At the end of each drone arm a housing joins motor, speed controller and arm tube. Measure from the rotor's vertical axis and the tube's axis. The 30 mm tube ends 42 mm inboard and is gripped from below by a separate clamp half, with M3 screws 51 and 69 mm inboard and 18 mm to each side; a hole in the tube's top, 60 mm inboard, takes an M3 locating screw. The 73 mm motor stands 20 mm up on four M3 screws on a 32 mm circle, its leads dropping 19 mm outboard and its 10.4 mm shaft end standing 0.5 mm below its foot. A cover closes the underside 10 mm down, with M3 screws at 23 mm each way, and carries a 53 mm round controller. The arm's leads enter through a bush for a 17.5 mm hole, 1.5 mm above the tube's axis. Thrust peaks at 118 N and torque at 3 N m, in rain and spray; 3,000 a year.

A hollow housing with a half-round seat suits die casting, and 3,000 a year pays for the die. The alloy is A380, with walls that thicken from 2.2 mm at the rim to 3 mm at the top, and a 3 mm deck under the motor.

The drum is 78 mm across at its widest, close to the tube's axis, and drafts away from there both ways. The four cover bosses merge into the wall and leave the controller free.

Thrust tries to lift the housing off the tube. Tipping about the cradle's inboard end, 76 mm from the rotor, the nearer screw pair carries 118 x 76 / 25 = 359 N, or 180 N a screw. The threads run through bosses 8 mm across that rise 10 mm from the joint, with 0.8 mm root radii. The joint face stops 0.5 mm short of the tube's axis, so the screws close on the tube before the halves meet.

Threads, the bush's hole and the deck's holes for the motor's screws, shaft end and leads are machined after casting.

The model, in FreeCAD:

```python
"""Pod base."""

import math
import FreeCAD as App
import Part
from FreeCAD import Vector

TUBE_D = 30
CLEAR = {3: 3.4, 4: 4.5, 5: 5.5, 6: 6.6}  # ISO 273 clearance holes
PITCH = {3: 0.5, 4: 0.7, 5: 0.8, 6: 1}
THROAT_D = 17.5
POD_LOCATING_X = -60
POD_R, POD_TOP, POD_RIM, POD_WALL, POD_DECK, CAST_DRAFT = 39, 20, -10, 2.5, 3, 2
CRADLE_STOP, CRADLE_END, CRADLE_R, CRADLE_GAP, CRADLE_EAR, CRADLE_EAR_T = -42, -76, 18, 0.5, 25, 5
CRADLE_SCREW_X, CRADLE_SCREW_Y, CRADLE_BOSS_D, CRADLE_BOSS_H, CRADLE_ROOT_R = (-69, -51), 18, 8, 10, 0.8  # the clamp's screws stand close beside the tube, on bosses
CRADLE_SCREWS = [(x, s * CRADLE_SCREW_Y) for x in CRADLE_SCREW_X for s in (-1, 1)]
POD_BOSS_D = 9
BUSH_Z = 1.5
COVER_SCREWS = [(x, y) for x in (-23, 23) for y in (-23, 23)]
MOTOR_SCREWS = [(x, y) for x in (-11.3, 11.3) for y in (-11.3, 11.3)]
PHASE_X = 19


def tan(degrees):
    return math.tan(math.radians(degrees))


def bore(at, along, d, depth):
    """A drilled hole, with the drill's point."""
    at, along = Vector(*at), Vector(*along)
    hole = Part.makeCylinder(d / 2, depth, at, along)
    return hole.fuse(Part.makeCone(d / 2, 0, 0.3 * d, at + along * depth, along))


def tapped(at, along, size, depth):
    hole = bore(at, along, size - PITCH[size], depth + 3 * PITCH[size])
    return hole.fuse(Part.makeCylinder(size / 2, depth, Vector(*at), Vector(*along)))


def oblong(x0, x1, half, z):
    return Part.makePolygon([Vector(x0, -half, z), Vector(x1, -half, z), Vector(x1, half, z),
                             Vector(x0, half, z), Vector(x0, -half, z)])


def drafted(x0, x1, half, z0, z1):
    """A prism on the oblong at z0 that narrows toward z1."""
    inset = (z1 - z0) * tan(CAST_DRAFT)
    return Part.makeLoft([oblong(x0, x1, half, z0), oblong(x0 + inset, x1 - inset, half - inset, z1)], True, True)


def rounded(centres, radius, z):
    """An anticlockwise outline at height z, of equal arcs about the centres, joined by lines."""
    sweep = 360 / len(centres)
    arcs = []
    for i, (x, y) in enumerate(centres):
        angles = [math.radians((i - 1 + t) * sweep) for t in (0, 0.5, 1)]
        arcs.append([Vector(x + radius * math.cos(a), y + radius * math.sin(a), z) for a in angles])
    edges = []
    for arc, following in zip(arcs, arcs[1:] + arcs[:1]):
        edges += [Part.Arc(*arc).toShape(), Part.makeLine(arc[2], following[0])]
    return Part.Wire(edges)


def drafted_round(centres, radius, z0, z1):
    """A prism on the rounded outline at z0 that narrows toward z1."""
    inset = (z1 - z0) * tan(CAST_DRAFT)
    return Part.makeLoft([rounded(centres, radius, z0), rounded(centres, radius - inset, z1)], True, True)


def is_root(edge):
    """Whether an edge of the cradle lies in a corner between barrel, ears and bosses."""
    c = edge.CenterOfMass
    if all(abs(math.hypot(v.Y, v.Z) - CRADLE_R) < 0.01 for v in edge.Vertexes):
        return (CRADLE_END + 1 < c.x < CRADLE_STOP - 1
                and CRADLE_GAP + 0.1 < c.z < CRADLE_GAP + CRADLE_BOSS_H + 0.1)
    return (abs(c.z - CRADLE_GAP - CRADLE_EAR_T) < 0.01
            and abs(c.y) < CRADLE_SCREW_Y + CRADLE_BOSS_D / 2 + 0.1
            and min(abs(c.x - x) for x in CRADLE_SCREW_X) < CRADLE_BOSS_D / 2 + 0.1)


def cradle(to_x):
    """Half of the clamp on the arm tube, above its joint face."""
    barrel = Part.makeCylinder(CRADLE_R, to_x - CRADLE_END + 2, Vector(CRADLE_END - 1, 0, 0), Vector(1, 0, 0))
    barrel = barrel.common(drafted(CRADLE_END, to_x, CRADLE_EAR, CRADLE_GAP, CRADLE_R + 1))
    ear_top = CRADLE_GAP + CRADLE_EAR_T
    x0, x1, y = CRADLE_END + 4, CRADLE_STOP - 2 - 4, CRADLE_EAR - 4
    ears = drafted_round([(x1, -y), (x1, y), (x0, y), (x0, -y)], 4, CRADLE_GAP, ear_top)
    bosses = [drafted_round([(x, -CRADLE_SCREW_Y), (x, CRADLE_SCREW_Y)], CRADLE_BOSS_D / 2,
                            ear_top, CRADLE_GAP + CRADLE_BOSS_H) for x in CRADLE_SCREW_X]
    p = barrel.fuse(ears).removeSplitter().multiFuse(bosses).removeSplitter()
    return p.makeFillet(CRADLE_ROOT_R, [e for e in p.Edges if is_root(e)])


def pod_room():
    """The inside of the pod base, with the four bosses left standing."""
    deck, r = POD_TOP - POD_DECK, POD_R - POD_WALL
    shoulder = r - (deck - POD_RIM - 1) * tan(CAST_DRAFT)
    room = Part.makeCone(r, shoulder, deck - 1 - POD_RIM, Vector(0, 0, POD_RIM))
    room = room.fuse(Part.makeCone(shoulder, r - 2, 1, Vector(0, 0, deck - 1)))
    height = deck - POD_RIM
    sections = []
    for z in (0, height):
        grown = z * tan(0.6)
        half, back = 3 + grown, 6 + grown
        arc = Part.Arc(Vector(0, half, z), Vector(-half, 0, z), Vector(0, -half, z)).toShape()
        sides = Part.makePolygon([Vector(0, -half, z), Vector(back, -half, z), Vector(back, half, z), Vector(0, half, z)])
        sections.append(Part.Wire([arc] + sides.Edges))
    boss = Part.makeLoft(sections, True, True)
    for x, y in COVER_SCREWS:
        turn = App.Rotation(Vector(0, 0, 1), math.degrees(math.atan2(y, x)))
        room = room.cut(boss.transformed(App.Placement(Vector(x, y, POD_RIM), turn).toMatrix()))
    return room


def tube_seat():
    """Past the cradle's end it stops on a slope, on which the die's halves shut."""
    tube = Part.makeCylinder(TUBE_D / 2, CRADLE_STOP - CRADLE_END + 5, Vector(CRADLE_END - 4, 0, 0), Vector(1, 0, 0))
    return tube.common(drafted(CRADLE_END - 5, CRADLE_STOP + 0.55, CRADLE_EAR, 0, TUBE_D / 2 + 1))


POD_HOLES = [*[tapped((x, y, POD_RIM), (0, 0, 1), 3, 8) for x, y in COVER_SCREWS],
             *[tapped((x, y, CRADLE_GAP), (0, 0, 1), 3, CRADLE_BOSS_H + 1) for x, y in CRADLE_SCREWS],
             *[bore((x, y, POD_TOP), (0, 0, -1), CLEAR[3], 4) for x, y in MOTOR_SCREWS],
             *[bore((x, 0, POD_TOP), (0, 0, -1), 14, 3.5) for x in (0, PHASE_X)],
             tapped((POD_LOCATING_X, 0, POD_TOP), (0, 0, -1), 3, POD_TOP - TUBE_D / 2 + 1),
             bore((CRADLE_STOP, 0, BUSH_Z), (1, 0, 0), THROAT_D, 8)]

slope = tan(CAST_DRAFT - 0.5)
skirt = Part.makeCone(POD_R - (CRADLE_GAP - POD_RIM) * slope, POD_R, CRADLE_GAP - POD_RIM, Vector(0, 0, POD_RIM))
dome = Part.makeCone(POD_R, POD_R - (POD_TOP - CRADLE_GAP) * slope, POD_TOP - CRADLE_GAP, Vector(0, 0, CRADLE_GAP))
dome = dome.makeFillet(2.5, [e for e in dome.Edges if e.BoundBox.ZMin > POD_TOP - 0.1])
p = skirt.fuse(dome).removeSplitter()
p = p.fuse(cradle(-POD_R + 8)).removeSplitter()
p = p.fuse(Part.makeCone(POD_BOSS_D / 2 + 0.3, POD_BOSS_D / 2, POD_TOP - TUBE_D / 2,
                         Vector(POD_LOCATING_X, 0, TUBE_D / 2))).removeSplitter()
p = p.cut(pod_room()).cut(tube_seat())
for hole in POD_HOLES:
    p = p.cut(hole)

result = p.removeSplitter()
Part.show(result)
```
